This part closes the lower end of a robot's upper arm and carries the elbow. Heights are from the elbow axis, depths outward from the arm plate's inner face.

- Arm plate: 3 mm thick, down to height 43, with M4 screws at height 59, 35 mm either side. Its side flanges reach depth 32 and end at height 81.
- Cover above: 1.5 mm sheet, 130 mm wide, out to depth 90, with 20 mm chamfers. It ends at height 80 and is glued on.
- Servo: case 40.4 x 20 mm, ears at depth 28, output inward on the axis, screws on 49.5 x 10 mm.
- Brake plate: steel, 36 x 16 x 3 mm, flush at depth 63, with an 8 mm shaft.
- Forearm fork: cheeks at depths 11 and 63.5, 22 mm in radius; floor at radius 27. It swings 90° forward, and its floor then comes within 17 mm of the arm's midline.

Two servo leads pass through. No closing gap may trap a finger. Someone may pull with 100 N sideways, 81 mm below the axis. 20 a year.

Shell, servo seat and elbow tongue are awkward to join, so I print them as one piece in PETG. It lies on its inner side, and the layers run along the tongue, where the pull bends it.

The tongue's end is round, 26 mm in radius, so the fork's floor keeps 1 mm from it at every angle. Its neck is 27 mm wide, which leaves 3.2 mm of wall beside the servo. The shell's sole is 47 mm above the axis, 25 mm clear of the cheeks, which is what a finger needs (ISO 13854). At height 39 it would be only 17 mm clear, and the rising forearm could pinch one there. An arm plate that ends at height 43 would hang 4 mm below the sole and cut the gap to 21 mm, so I ask its designer to end it 8 mm higher, at height 51. The lead holes reach down to height 29, so that the elbow servo's lead gets into its pocket.

The servo's head sits inside the tongue. A pocket 3.1 mm deep takes the brake plate and its glue. An 8 mm lip enters the cover for gluing, and two blocks hold M4 inserts for the arm plate. The leads have 9 mm holes in the sole.

At the neck the pull gives 100 N x 0.128 m = 12.8 N m. With a section modulus of about 3,100 mm³ that is 4 MPa.

The sole is the weak spot. It passes the 12.8 N m on to the shell's walls, 73 mm apart, with about 175 N at each. The tongue ends 17 mm from the outer wall, so the sole bends there with 3 N m. Over a width of about 44 mm that would be some 23 MPa in a sole of 4.2 mm, and it pulls the layers apart, where PETG may hold little more. The sole is therefore 8 mm thick, from height 47 to 55, which brings this down to about 6 MPa.

CAD program (CadQuery, mm):

```python
"""Cuff. The origin is on the shoulder axis, 277 above the elbow axis; y is the depth, z points up and -x is forward."""

import math
import cadquery as cq

SKIN = 1.5
PLATE = 3
PILOT = {2.9: 2.3, 4.2: 3.3}  # holes for tapping screws
INSERT_HOLE = 5
INSERT_L = 6
ARM_HALF = 65
ARM_THICK = 90
ARM_CHAMFER = 20
COVER_END = -197
CUFF_END = -230  # 25 above the fork's cheeks, so that the rising forearm pinches no finger
SOLE_T = 8  # the tongue's pull bends the sole across its layers
SPAR_FLANGE = 32
SPAR_SCREWS = [(x, -218) for x in (-35, 35)]
WALL, LIP, LIP_GAP = 3.2, 8, 0.3
UPPER_ARM, TONGUE_HALF, TONGUE_R, TONGUE_START, ELBOW_SEAT, TONGUE_END = 277, 13.5, 26, 16, 28, 63
BRAKE_SHAFT = 8
ANCHOR_SIZE = (36, 16)
ANCHOR_CORNER = 3
ANCHOR_GLUE = 0.1
SERVO_L = 40.4
SERVO_W = 20
SERVO_AXIS = 10.1
SERVO_DOWN = 26.7
SERVO_EARS = 54.5
SERVO_HOLES = [(x, z) for x in (-5, 5) for z in (-24.75, 24.75)]  # from the middle of the case
SERVO_PILOT_L, SERVO_LEAD_ROOM = 8, 2.5  # the flat lead leaves at the output's end and runs back under the case


def tan(angle):
    return math.tan(math.radians(angle))


def chamfered(half, inner, outer, corner):
    """The corners of an arm's section, with its two outer edges chamfered."""
    return [(-half, inner), (half, inner), (half, outer - corner), (half - corner, outer), (corner - half, outer), (-half, outer - corner)]


def arm_section(inset=0, inner=PLATE):
    return chamfered(ARM_HALF - inset, inner, ARM_THICK - inset, ARM_CHAMFER - inset * (1 - tan(22.5)))


def sole(inset):
    return chamfered(ARM_HALF - 2 - inset, PLATE + inset, ARM_THICK - 6 - inset, ARM_CHAMFER - 2)


def flared(bottom, low, top, high):
    """A solid with flat sides between two sections at the heights low and high."""
    bottom = [(x, y, low) for x, y in bottom]
    top = [(x, y, high) for x, y in top]
    sides = [[bottom[i - 1], bottom[i], top[i], top[i - 1]] for i in range(len(bottom))]
    faces = [cq.Face.makeFromWires(cq.Wire.makePolygon(points, close=True)) for points in [bottom, top] + sides]
    return cq.Workplane(obj=cq.Solid.makeSolid(cq.Shell.makeShell(faces)))


def across(y, z=0):
    """A workplane that looks along -y."""
    return cq.Workplane("XZ", origin=(0, y, z))


ARM_LEADS = [(0, 54), (0, 12)]  # where the elbow's and the claw's lead pass the cuff's floor
SERVO_MID = -UPPER_ARM - SERVO_AXIS + SERVO_L / 2

# the tongue
neck = UPPER_ARM + CUFF_END
cuff = (
    across(TONGUE_START, -UPPER_ARM)
    .circle(TONGUE_R)
    .extrude(TONGUE_START - TONGUE_END)
    .union(across(TONGUE_START, -UPPER_ARM + neck / 2).rect(2 * TONGUE_HALF, neck).extrude(TONGUE_START - TONGUE_END))
)
# the servo's head lies inside the tongue
cuff = cuff.cut(across(ELBOW_SEAT, SERVO_MID).rect(SERVO_W + 0.6, SERVO_EARS + 4).extrude(ELBOW_SEAT))

# the hollow cuff
cuff = cuff.union(flared(sole(0), CUFF_END, arm_section(), COVER_END))
cuff = cuff.cut(flared(sole(WALL + 1), CUFF_END + SOLE_T, arm_section(WALL, PLATE + WALL), COVER_END))

# The lip on which the cover is glued.
lip = (
    cq.Workplane("XY", origin=(0, 0, COVER_END))
    .polyline(arm_section(SKIN + LIP_GAP, SPAR_FLANGE + 2))
    .close()
    .extrude(LIP)
    .cut(cq.Workplane("XY", origin=(0, 0, COVER_END)).polyline(arm_section(WALL)).close().extrude(LIP))
)
cuff = cuff.union(lip)

# Two posts with holes for the inserts that take the arm plate's screws.
low, high = CUFF_END + 1, COVER_END - 10
cuff = cuff.union(across(PLATE + 1).pushPoints(SPAR_SCREWS).rect(12, high - low).extrude(-11))
cuff = cuff.cut(across(PLATE).pushPoints(SPAR_SCREWS).circle(INSERT_HOLE / 2).extrude(-INSERT_L - 3))

# the servo's pocket
servo = across(ELBOW_SEAT, SERVO_MID)
cuff = (
    cuff.cut(servo.rect(SERVO_W + 0.6, SERVO_L + 0.6).extrude(-SERVO_DOWN - SERVO_LEAD_ROOM))
    .cut(across(ELBOW_SEAT, SERVO_MID).rect(5, SERVO_L + 6).extrude(-SERVO_DOWN - SERVO_LEAD_ROOM))  # a notch at each end for the lead
    .cut(across(ELBOW_SEAT, SERVO_MID).pushPoints(SERVO_HOLES).circle(PILOT[2.9] / 2).extrude(-SERVO_PILOT_L))
)

# the anchor's recess and the brake shaft's hole
anchor = (
    across(TONGUE_END, -UPPER_ARM)
    .rect(ANCHOR_SIZE[1] + LIP_GAP, ANCHOR_SIZE[0] + LIP_GAP)
    .extrude(PLATE + ANCHOR_GLUE)
    .edges("|Y")
    .fillet(ANCHOR_CORNER)
)
cuff = cuff.cut(anchor)
cuff = cuff.cut(across(TONGUE_END, -UPPER_ARM).circle(BRAKE_SHAFT / 2 + 1).extrude(PLATE + 1))

# down into the servo's pocket
cuff = cuff.cut(cq.Workplane("XY", origin=(0, 0, CUFF_END + SOLE_T)).pushPoints(ARM_LEADS).circle(9 / 2).extrude(-26))

result = cuff
```
